Design a hood for the flat top of a vacuum pump's iron body. It keeps a pool of oil over two exhaust valves and holds the felt that catches oil mist as the gas leaves upward.

Positions are in mm from the hood's centre, x across and y to the rear. The valves lie in wells measuring 54 across by 20 along, at y −50 and 48.5. What they hold ends level with the body's top. The felt is 58 × 124 × 5, with two M4 screws at y ±34.5, whose nuts are 7 across flats. The body offers M4 threads at y ±70, each in a different casting. A groove 6 wide, at x 19, takes oil out under the rear wall and must stay open. A tube runs lengthwise above x −32; its end fitting comes down to 25.7 above the body.

Up to 32 m³/h of gas passes, and it brings fresh oil to the pool all the time. The hood lives in oil and mist at about 75 °C. Quantity: 3,000 a year.

A folded box of 1 mm DC01 is enough, since it holds only a shallow pool and a felt pad. It is laser cut and bent from one blank, and the oil keeps it from rusting. The corners are left as 0.5 mm slits instead of being welded, because fresh oil makes up for what seeps out.

Inside it measures 58 × 124 mm, which fits the felt and clears the wells by at least 2 mm all round. It is 24 mm high outside, so it passes under the tube's fitting. Under the felt, 18 mm stay free above the valves.

Ten windows, 19 mm square, open 3,530 mm² of roof, so the gas leaves at only 32 / 3,600 / 0.00353 = 2.5 m/s. The 10 mm strip between the two rows carries the felt's nuts.

A foot 24 mm wide turns outward at each end, where its screw is reached from above. Slots beside the feet keep the bends from tearing the wall. The foot holes are 5 mm for M4, as the two threads lie in separate castings.

The part in FreeCAD (millimetres):

```python
"""Baffle. A hood that keeps a pool of oil over both flaps; the gas leaves through the pad under its windows."""

import math

import FreeCAD as App
import Part
from FreeCAD import Vector

SIDES = (-1, 1)
BAFFLE_W = 58
BAFFLE_L = 124
BAFFLE_H = 23
BAFFLE_T = 1
BAFFLE_GAP = 0.5
BAFFLE_FOOT, BAFFLE_TAB, BAFFLE_SCREW, WINDOW_W, WINDOWS = 15, 24, 70, 19, (29, 23, 2, 5)
PAD_SCREW = 34.5


def profile(corners):
    """Face through (point, radius) corners. The first corner is sharp, the rounded ones are square."""
    first = last = corners[0][0]
    edges = []
    for i in range(1, len(corners)):
        p, r = corners[i]
        if r:
            u = (corners[i - 1][0] - p).normalize()
            v = (corners[(i + 1) % len(corners)][0] - p).normalize()
            start, end = p + u * r, p + v * r
            middle = p + (u + v) * (r * (1 - math.sqrt(0.5)))
            edges.append(Part.LineSegment(last, start).toShape())
            edges.append(Part.Arc(start, middle, end).toShape())
            last = end
        else:
            edges.append(Part.LineSegment(last, p).toShape())
            last = p
    edges.append(Part.LineSegment(last, first).toShape())
    return Part.Face(Part.Wire(edges))


def channel(half, length):
    """Sheet bent to an upturned U, along y; half is from the middle to the centre of a wall."""
    o, i, top = half + t / 2, half - t / 2, BAFFLE_H + t
    points = [
        (-o, 0, 0), (-o, top, 2 * t), (o, top, 2 * t), (o, 0, 0),
        (i, 0, 0), (i, BAFFLE_H, t), (-i, BAFFLE_H, t), (-i, 0, 0),
    ]
    face = profile([(Vector(px, -length / 2, pz), r) for px, pz, r in points])
    return face.extrude(Vector(0, length, 0))


def roof_holes(height):
    dx, dy, nx, ny = WINDOWS
    window = Part.makeBox(WINDOW_W, WINDOW_W, height, Vector(-WINDOW_W / 2, -WINDOW_W / 2, 0))
    window = window.makeFillet(3, [e for e in window.Edges if e.BoundBox.ZLength > height / 2])
    holes = [
        window.translated(Vector((i - (nx - 1) / 2) * dx, (j - (ny - 1) / 2) * dy, 0))
        for i in range(nx)
        for j in range(ny)
    ]
    holes += [Part.makeCylinder(2.25, height, Vector(0, s * PAD_SCREW, 0)) for s in SIDES]
    return holes


t, x, y = BAFFLE_T, (BAFFLE_W + BAFFLE_T) / 2, (BAFFLE_L + BAFFLE_T) / 2

# roof and end walls
ends = channel(y, BAFFLE_W - 3 * t).rotated(Vector(0, 0, 0), Vector(0, 0, 1), 90)
# sides
sides = channel(x, BAFFLE_L - 3 * t)

# the corners close to a slit
wall_h = BAFFLE_H - 1.5 * t
end_w = BAFFLE_W - 2 * BAFFLE_GAP
tab_w = BAFFLE_TAB + 2 * t
walls, notches = [], []
for s in SIDES:
    walls.append(Part.makeBox(t, BAFFLE_L, wall_h, Vector(s * x - t / 2, -BAFFLE_L / 2, 0)))
    walls.append(Part.makeBox(end_w, t, wall_h, Vector(-end_w / 2, s * y - t / 2, 0)))
    notches.append(Part.makeBox(tab_w, t, 2.5 * t, Vector(-tab_w / 2, s * y - t / 2, 0)))
baffle = ends.multiFuse([sides] + walls).removeSplitter()
baffle = baffle.cut(notches)

# feet
feet = []
for s in SIDES:
    tip = BAFFLE_L / 2 + BAFFLE_FOOT
    points = [
        (y - t / 2, 3 * t, 0), (y - t / 2, 0, 2 * t), (tip, 0, 0),
        (tip, t, 0), (y + t / 2, t, t), (y + t / 2, 3 * t, 0),
    ]
    face = profile([(Vector(-BAFFLE_TAB / 2, s * py, pz), r) for py, pz, r in points])
    feet.append(face.extrude(Vector(BAFFLE_TAB, 0, 0)))
baffle = baffle.multiFuse(feet).removeSplitter()

holes = roof_holes(BAFFLE_H + t)
holes += [Part.makeCylinder(2.5, BAFFLE_H + t, Vector(0, s * BAFFLE_SCREW, 0)) for s in SIDES]
baffle = baffle.cut(holes).removeSplitter()

result = baffle
Part.show(result)
```
